- Houses the frameless motor behind a robot joint's hollow reducer and closes the reducer's back. 600 a year.
- Datum: the reducer's rear face; all distances run backward from it.
- Reducer: 110 mm rim with twelve M4 screws on a 102 mm circle, an O-ring at 90 to 93 mm diameter, and a recess 81 mm wide and 2 mm deep. The recess's floor flexes and must not be touched.
- Robot link: 110 mm seat with its floor at 6 mm, then a 90 mm bore. The reducer's screws reach into this floor.
- Shaft seal 32 mm, at 2.5 to 6.5 mm; bearing 37 mm, at 7 to 14 mm; both on a 25 mm shaft.
- Stator 76 mm: iron from 20 to 54 mm, coils from 16 to 58 mm.
- End shield at 61 mm, with a 76 mm spigot and four M3 screws on an 81.5 mm circle.
- Joint torque to 160 N m passes from reducer to link; the winding's heat must get out.

Stator, bearing and reducer must share one axis, so this is a turned part. 6061 also leads the winding's heat to the link.

The inside steps down from the rear: 76, 74, 37, 32, then 27 mm. Stator bore and bearing seat can therefore be cut in one clamping, and everything goes in from behind. The 1 mm step at 20 mm stops the stator's iron.

The can is 88 mm outside, so it passes the link's bore and keeps a 6 mm wall, which takes four M3 threads for the end shield.

The 6 mm flange is clamped between reducer and link. At 160 N m each of the twelve screws must hold 160 / (0.051 x 12) = 261 N by friction. The flange's rim has 0.4 mm of play in the link. A ring 1.5 mm high does the centring, with 0.01 mm of play in the reducer's recess, and the face inside it is cut back 1 mm, clear of the flexing floor.

The part in FreeCAD (millimetres):

```python
"""Motor housing 25. Z = 0 is the reducer's rear face and Z points into the reducer, so the brief's distances are negative here."""

import FreeCAD as App
import Part
from FreeCAD import Vector

EDGE_BREAK = 0.4
FINE_PLAY = 0.01
CLOSE_PLAY = 0.02
RIM_PLAY = 0.4
PITCH = {3: 0.5, 4: 0.7, 5: 0.8, 6: 1, 8: 1.25, 10: 1.5}
CLEARANCE = {3: 3.4, 4: 4.5, 5: 5.5, 6: 6.6, 8: 9, 10: 11}

# A hollow strain wave unit with crossed roller bearing, and the motor behind it; two joints of each robot have this drive
outer_d = 110
fixed_pcd, fixed_m, fixed_screws = 102, 4, 12
output_d = 85
flange_t = 6
can_d = 88
stator_d, stator_len = 76, 42

SHAFT_D, BEARING_D, BEARING_W, FRONT_BEARING_Z = 25, 37, 7, -14  # bearing 6805
SEAL_D, SEAL_W, SEAL_Z, DIAPHRAGM_GAP = 32, 4, -6.5, 1
STATOR_Z = -16
COIL_END = 4
PILOT_LEN = 1.5
PILOT_WALL = 2
Z = Vector(0, 0, 1)

can_end = STATOR_Z - (stator_len + 3)
diaphragm_d = output_d - 4


def circle_of(form, pcd, count, start=0):
    """Copies of a form, spread evenly on a circle about Z."""
    return [form.translated(App.Rotation(Z, start + 360 * k / count).multVec(Vector(pcd / 2, 0, 0))) for k in range(count)]


def stepped(start, outside, inside, edge=EDGE_BREAK):
    """The half section (r, z) of a turned piece from steps (diameter, z where it ends), with its outer corners chamfered."""
    def run(steps):
        return [(d / 2, z) for (d, end), begin in zip(steps, [start, *(z for _, z in steps)]) for z in (begin, end)]

    corners, points = [Vector(r, z, 0) for r, z in run(outside) + run(inside)[::-1]], []
    for before, corner, after in zip(corners[-1:] + corners, corners, corners[1:] + corners):
        a, b = corner - before, after - corner
        broken = a.cross(b).z > 0 and min(a.Length, b.Length) > 2.2 * edge
        points += [corner - a * (edge / a.Length), corner + b * (edge / b.Length)] if broken else [corner]
    return [(p.x, p.y) for p in points]


def spin(points):
    """Revolves a half section (r, z) about Z."""
    corners = [Vector(r, 0, z) for r, z in points]
    return Part.Face(Part.makePolygon(corners + corners[:1])).revolve(Vector(0, 0, 0), Z, 360)


# Can and flange. Its spigot centres it in the flexspline's rim; its own rim is free in the link, and its face stands clear of the diaphragm.
motor_section = stepped(
    can_end,
    [(can_d, -flange_t), (outer_d - RIM_PLAY, 0), (diaphragm_d - FINE_PLAY, PILOT_LEN)],
    [(stator_d, STATOR_Z - COIL_END), (stator_d - 2, FRONT_BEARING_Z),
     (BEARING_D + CLOSE_PLAY, FRONT_BEARING_Z + BEARING_W), (SEAL_D, SEAL_Z + SEAL_W), (SHAFT_D + 2, -DIAPHRAGM_GAP),
     (diaphragm_d - 2 * PILOT_WALL, PILOT_LEN)])

# gear screws
clearance = Part.makeCylinder(CLEARANCE[fixed_m] / 2, flange_t + 1, Vector(0, 0, -flange_t - 0.5))
gear_screws = circle_of(clearance, fixed_pcd, fixed_screws)

# end shield screws
m, depth = 3, 7
# Diameter of the twist drill, and how deep its full diameter goes.
d, deep = round(m - PITCH[m] + 0.01, 1), depth + 2 * PITCH[m]
thread = spin([(0, can_end - 0.5), (m / 2, can_end - 0.5), (m / 2, can_end + depth), (d / 2, can_end + depth),
               (d / 2, can_end + deep), (0, can_end + deep + 0.3 * d)])
end_shield_screws = circle_of(thread, (can_d + stator_d) / 2 - 0.5, 4, 45)

result = spin(motor_section).cut(gear_screws + end_shield_screws)
Part.show(result)
```
